A toy dog's hanging right ear is a hollow body in two halves, and this is the half that faces outwards. The inner half is fixed to the head.

Datum: the neck's axis at floor level; x to the dog's left, y aft, z up.

- The halves meet on a curved seam, at about x -39 over most of the ear. The outline there is 29 mm wide and runs from z 110 to 159.
- The inner half is of ABS, with a 1.5 mm wall at the seam. It offers two holes, 2 mm across and 1.7 mm deep, at (y 0, z 136) and (-1, 120).
- It also has two upright ribs that end at the seam, at y ±3.9, from z 118 to 155.
- A child may pull the ear outwards with 70 N near its lower end.
- No edge may be sharp.
- 100,000 a year.

The pull tries to peel this half off, so the joint matters more than the shell. Solvent cement on ABS bonds the full rim: 128 mm of edge, 1.5 mm wide, carries 70 N at an average of 0.4 MPa. The stress is higher near the lower end, where the pull acts. Two ribs therefore meet those of the inner half and add bonded length down the middle. They also stiffen the flat of the ear.

Two 1.8 mm pegs reach 1.5 mm over the seam and locate the halves while the cement sets. The shell is a shallow, rounded dish with a 1.5 mm wall. Pegs and ribs all point inwards, so it can be moulded sideways without slides.

CAD program (CadQuery, mm):

```python
"""Right outer ear."""

import math
import cadquery as cq

THIN_WALL = 1.5
ROOT = 0.6  # bosses and ribs end this far under the skin
EAR = [(159.2, 0.3, 1.4, 29.4, 0.9), (158.3, 0.3, 5.2, 29.7, 3), (155.2, 0.3, 9.2, 31.7, 4.7), (149.5, 0.3, 12.5, 35.6, 5.1), (142, 0.3, 14.3, 39.2, 4.8), (132, 0.3, 14.7, 41.2, 4.6),
       (123, -0.4, 13.2, 40.9, 4.5), (117.5, -1.6, 9.6, 39.7, 4.1), (113, -1, 6.4, 38.2, 3.2), (110.6, 0.3, 3.4, 37.2, 2), (109.7, 0.7, 1.1, 36.9, 0.7)]
EAR_CUP = 0.007  # the edges curl toward the head
EAR_PEGS = [(0, 136), (-1, 120)]
STEM_X = 31.2
EAR_RIB_Y, EAR_RIB_Z = 3.9, (118, 155)  # ribs of both halves meet and are cemented
PEG = 1.8
LEFT = (1, 0, 0)


def slope(degrees):
    return math.tan(math.radians(degrees))


def evened(rows, count):
    """A table at even steps, on a smooth curve through its rows."""
    steps = [math.dist(a, b) for a, b in zip(rows, rows[1:])]
    rates = [[(v - u) / h for u, v in zip(a, b)] for a, b, h in zip(rows, rows[1:], steps)]
    blend = lambda i, j, way: [p + way * (q - p) * steps[i] / (steps[i] + steps[j]) for p, q in zip(rates[i], rates[j])]
    slopes = [blend(0, 1, -1), *[blend(k - 1, k, 1) for k in range(1, len(steps))], blend(-1, -2, -1)]
    run, out = [sum(steps[:k]) for k in range(len(rows))], []
    for i in range(count + 1):
        s = run[-1] * i / count
        k = min(sum(r <= s for r in run), len(steps)) - 1
        t, h = (s - run[k]) / steps[k], steps[k]
        out.append([(1 + 2 * t) * (1 - t) ** 2 * a + t * (1 - t) ** 2 * h * p + t * t * (3 - 2 * t) * b + t * t * (t - 1) * h * q
                    for a, b, p, q in zip(rows[k], rows[k + 1], slopes[k], slopes[k + 1])])
    return out


def oval(count, full=2.0):
    """Points round a section of unit size."""
    ways = [(math.cos(2 * math.pi * k / count), math.sin(2 * math.pi * k / count)) for k in range(count)]
    return [(u / (r := (abs(u) ** full + abs(v) ** full) ** (1 / full)), v / r) for u, v in ways]


def middle(ring):
    return sum(ring, cq.Vector()) * (1 / len(ring))


def flattened(ring, normal):
    centre = middle(ring)
    return [p - normal * (p - centre).dot(normal) for p in ring]


def sunk(rings, depth):
    """The rings moved in under their surface by depth."""
    count, last = len(rings[0]), len(rings) - 1
    normal = lambda k, i: (rings[k][(i + 1) % count] - rings[k][i - 1]).cross(rings[min(k + 1, last)][i] - rings[max(k - 1, 0)][i]).normalized()
    way = math.copysign(1, normal(last // 3, 0).dot(middle(rings[last // 3]) - rings[last // 3][0]))
    out = [[p + normal(k, i) * (way * depth) for i, p in enumerate(ring)] for k, ring in enumerate(rings)]
    for k in (0, last):
        centre = middle(rings[k])
        axis = (rings[k][0] - centre).cross(rings[k][count // 4] - centre).normalized()
        out[k] = flattened(out[k], axis)
    return out


def skin(rings):
    """A solid lofted through closed splines."""
    wires = [cq.Wire.assembleEdges([cq.Edge.makeSpline(r, periodic=True, parameters=list(range(len(r) + 1)))]) for r in rings]
    return cq.Workplane(obj=cq.Solid.makeLoft(wires))


def peg(at, way, d, length, draft):
    """A round boss, d across at its start; it narrows by the draft, or widens if that is negative."""
    return cq.Workplane(obj=cq.Solid.makeCone(d / 2, d / 2 - length * slope(draft), length, cq.Vector(*at), cq.Vector(*way)))


ear_rings = [[cq.Vector(x + t * v - EAR_CUP * (w * u) ** 2, y + w * u, z) for v, u in oval(20, 2.2)] for z, y, w, x, t in evened(EAR, 26)]
ear = skin(ear_rings)
ear_inside = skin(sunk(ear_rings[2:-2], THIN_WALL))
ear_root = skin(sunk(ear_rings[2:-2], ROOT))

# All that lies on the head's side of the left ear's seam.
seam = [(ring[5].x, ring[5].z) for ring in ear_rings[1:-1]]
top = (seam[0][0] - 0.4, seam[0][1] + 2)
bottom = (seam[-1][0] - 0.4, seam[-1][1] - 2)
ear_inboard = (
    cq.Workplane("XZ", origin=(0, 60, 0))
    .spline([top, *seam[1:-1], bottom])
    .lineTo(bottom[0], 60)
    .lineTo(-20, 60)
    .lineTo(-20, 210)
    .lineTo(top[0], 210)
    .close()
    .extrude(120)
)

# Two ribs down the ear, which thicken from its seam toward that side.
low, high = EAR_RIB_Z
rib_length, rib_draft = 20, 0.55
grow = rib_length * slope(rib_draft)
ear_ribs = (
    cq.Workplane(cq.Plane(origin=(STEM_X + 5 - 9 + rib_length, 0, (low + high) / 2), xDir=(0, 1, 0), normal=(-1, 0, 0)))
    .pushPoints([(-EAR_RIB_Y, 0), (EAR_RIB_Y, 0)])
    .rect(0.9 + 2 * grow, high - low + 2 * grow)
    .extrude(rib_length, taper=rib_draft)
    .intersect(ear_root)
    .cut(ear_inboard)
)

left_outer_ear = ear.cut(ear_inside).cut(ear_inboard).union(ear_ribs)
for y, z in EAR_PEGS:
    x = min(ear_rings, key=lambda ring: abs(ring[5].z - z))[5].x
    left_outer_ear = left_outer_ear.union(peg((x - 1.5, y, z), LEFT, PEG, 8, -0.6).intersect(ear_root))

result = left_outer_ear.mirror("YZ")
```
